Two folding blades hang between a lower plate and an upper cap on each rotor of a spraying drone. Yours is the lower plate. Datum: rotor axis and the motor's flat top.

The motor offers a 12.03 mm pilot, 2.5 mm high, and M3 threads at x ±6, y ±11. Each blade turns on a 6 x 16 mm steel pin at x ±25. Its eye is 20 mm across and 8 mm thick. Under it goes a rubber washer, 10.2 x 16 x 2 mm, to be squeezed to 1.6 mm for friction; above it a 1.6 mm nylon washer. The cap takes the top 2.2 mm of each pin in a 6.1 mm socket, and two M3 screws go through it at x ±11.5. It must not pinch the blades.

At 6,200 rpm each blade pulls outward with 1.9 kN, and the two together lift 118 N. Torque peaks at 3.5 N m. Outdoors, in spray. 480 a year.

The blades' pull governs. Once a pin has taken up the play in the cap, it is held at both ends, and this plate takes about half of 1.9 kN. At the pin hole the 3 mm plate has 14 mm of width left, so it sees about 23 MPa. The pin's pressure in its hole is higher, about 45 MPa, and I choose 7075-T6. Until the play is taken up, the pin levers in its seat, which a spin test must prove.

The outline is 70 × 20 mm, widened to 31 mm in the middle for the motor's screws. A 12.1 mm bore fits the pilot.

Two 6.2 mm pillars, milled in one piece with the plate, set the gap to the cap at 1.6 + 8 + 1.6 = 11.2 mm. So tightening the cap can't pinch the blades. They are tapped M3 and clear the blade eyes by 0.4 mm.

The pin holes are reamed to a press fit in the same set-up. A raised foot round each, 10 mm across and 1 mm high, centres the rubber washer and lengthens the pin's seat.

Bare 7075 pits in spray, so the finished plate is anodised, with the pin holes plugged to keep their press fit.

The model, in CadQuery:

```python
"""Hub plate."""

import cadquery as cq

PIVOT_R = 25
PITCH = {2: 0.4, 3: 0.5, 4: 0.7, 5: 0.8, 6: 1}
CLEAR = {2: 2.4, 3: 3.4, 4: 4.5, 5: 5.5}
REAM_UNDER = 0.02           # a hole that a pin is pressed into
PILOT_D = 12
HUB_L = 70
HUB_W = 20
HUB_T = 3
HUB_SCREWS = [(x, y) for x in (-6, 6) for y in (-11, 11)]
PILLAR_X = 11.5
PILLAR_D = 6.2
PIVOT_D = 6
WASHER_T = 1.6
BLADE_ROOT_T = 8
DRAG_GAP = 1.6
PIVOT_FOOT = (10, 1)
HUB_GAP = DRAG_GAP + BLADE_ROOT_T + WASHER_T


def tapped(m, depth):
    """A blind thread, drilled three pitches deeper."""
    core = cq.Workplane("XY").circle((m - PITCH[m]) / 2).extrude(-depth - 3 * PITCH[m])
    return core.union(cq.Workplane("XY").circle(m / 2).extrude(-depth))


flange = cq.Workplane("XY").rect(21, 31).extrude(HUB_T).edges("|Z").fillet(4)

hub = (
    cq.Workplane("XY")
    .slot2D(HUB_L, HUB_W)
    .extrude(HUB_T)
    .union(flange)
    .edges("|Z")
    .filter(lambda e: abs(e.Center().x) < 12 and abs(abs(e.Center().y) - HUB_W / 2) < 0.01)
    .fillet(1.4)
)

holes = (
    cq.Workplane("XY")
    .circle(PILOT_D / 2 + 0.05)
    .extrude(HUB_T)
    .pushPoints(HUB_SCREWS)
    .circle(CLEAR[3] / 2)
    .extrude(HUB_T)
)
hub = hub.cut(holes)

top = cq.Workplane("XY", origin=(0, 0, HUB_T))
feet = top.rarray(2 * PIVOT_R, 1, 2, 1).circle(PIVOT_FOOT[0] / 2).extrude(PIVOT_FOOT[1])
pivots = (
    cq.Workplane("XY")
    .rarray(2 * PIVOT_R, 1, 2, 1)
    .circle((PIVOT_D - REAM_UNDER) / 2)
    .extrude(2 * HUB_T)
)
pillars = top.rarray(2 * PILLAR_X, 1, 2, 1).circle(PILLAR_D / 2).extrude(HUB_GAP)
hub = hub.union(feet).cut(pivots).union(pillars)

for x in (-PILLAR_X, PILLAR_X):
    hub = hub.cut(tapped(3, 7).translate((x, 0, HUB_T + HUB_GAP)))

result = hub
```
